A motor's cooling duct is made of separate sheets, and where two of them meet they need something to be screwed to. Measure z from the housing's front face and distances out from the motor's axis.

The housing is 512 long. It has a flat rib, 16 wide, at 145, with M5 threads 12 deep at z = 52, 262 and 488. The duct sheets are 3 thick, with their outer face at 154, and run from z = 28 to 529.5. Their edges stop 10 either side of the centre line, and the seam should look straight and level from outside. Their M4 screws sit 20 either side at z = 82, 282 and 517. From z = 531 a shroud of the same thickness crosses the centre line without a gap; its screws are at z = 550, also at ±20. Expect coolant mist. Quantity: 1,200 a year.

One constant section does nearly all of this, so the rail is extruded in 6063-T6 and sawn to 534 mm. Its base is 54 mm wide and 6 mm thick, which fills the space between rib and sheets and puts M4 threads under both rows of screws.

Two ribs, 3 mm wide, rise level with the sheets' outer face. Each leaves 0.5 mm to a sheet's edge, so small errors in folding don't show as a crooked seam. The 13 mm groove between them has room for the 11.2 mm heads of the sunk M5 screws.

The rail runs 50 mm past the housing to reach the shroud's screws. There the ribs are milled off, from z = 529.5 on, so that the shroud lies flat.

CAD program (FreeCAD, mm):

```python
"""Seam rail. It lies on the housing at x = 0. Two ribs part the duct sheets; they end before the shroud."""

import FreeCAD as App
import Part
from FreeCAD import Vector

CLEARANCE = {3: 3.4, 4: 4.5, 5: 5.5, 6: 6.6, 8: 9.0, 10: 11.0}
SUNK_HEAD = {4: 8.96, 5: 11.2}  # ISO 10642
HOUSING_AT = 48
SHEET_T = 3
DUCT_Z = (28, 529.5)
SEAM_SCREW_SPAN, DUCT_SCREW_Z = 40, (82, 282, 517)  # ducts, rails and shroud are held by flush, painted screws
RAIL_W, RAIL_T, RAIL_Z, RAIL_SCREW_Z = 54, 6, (28, 562), (52, 262, 488)
RAIL_RIB_W, RAIL_GROOVE_W = 3, 13
SHROUD_AT = 579
SHROUD_SCREW_Z = 19
INWARD = Vector(-1, 0, 0)


def on_side(distance, stations, span=0):
    """Places on the flat that looks toward +x: one row along z, or two rows a span apart."""
    across = (-span / 2, span / 2) if span else (0,)
    return [Vector(distance, y, z) for z in stations for y in across]


def drill(shape, places, diameter, depth):
    return shape.cut([Part.makeCylinder(diameter / 2, depth, p, INWARD) for p in places])


def countersink(shape, places, size, depth):
    shape = drill(shape, places, CLEARANCE[size], depth)
    sink = (SUNK_HEAD[size] - size) / 2
    return shape.cut([Part.makeCone(SUNK_HEAD[size] / 2, size / 2, sink, p, INWARD) for p in places])


RAIL_TAP_Z = (*DUCT_SCREW_Z, SHROUD_AT + SHROUD_SCREW_Z - HOUSING_AT)

part = Part.makeBox(RAIL_T, RAIL_W, RAIL_Z[1] - RAIL_Z[0], Vector(0, -RAIL_W / 2, RAIL_Z[0]))
ribs = [
    Part.makeBox(RAIL_T + SHEET_T, RAIL_RIB_W, DUCT_Z[1] - RAIL_Z[0], Vector(0, y - RAIL_RIB_W / 2, RAIL_Z[0]))
    for y in (-(RAIL_GROOVE_W + RAIL_RIB_W) / 2, (RAIL_GROOVE_W + RAIL_RIB_W) / 2)
]
part = part.multiFuse(ribs).removeSplitter()
part = countersink(part, on_side(RAIL_T, RAIL_SCREW_Z), 5, RAIL_T)
part = drill(part, on_side(RAIL_T, RAIL_TAP_Z, SEAM_SCREW_SPAN), 4, RAIL_T)

result = part
Part.show(result)
```
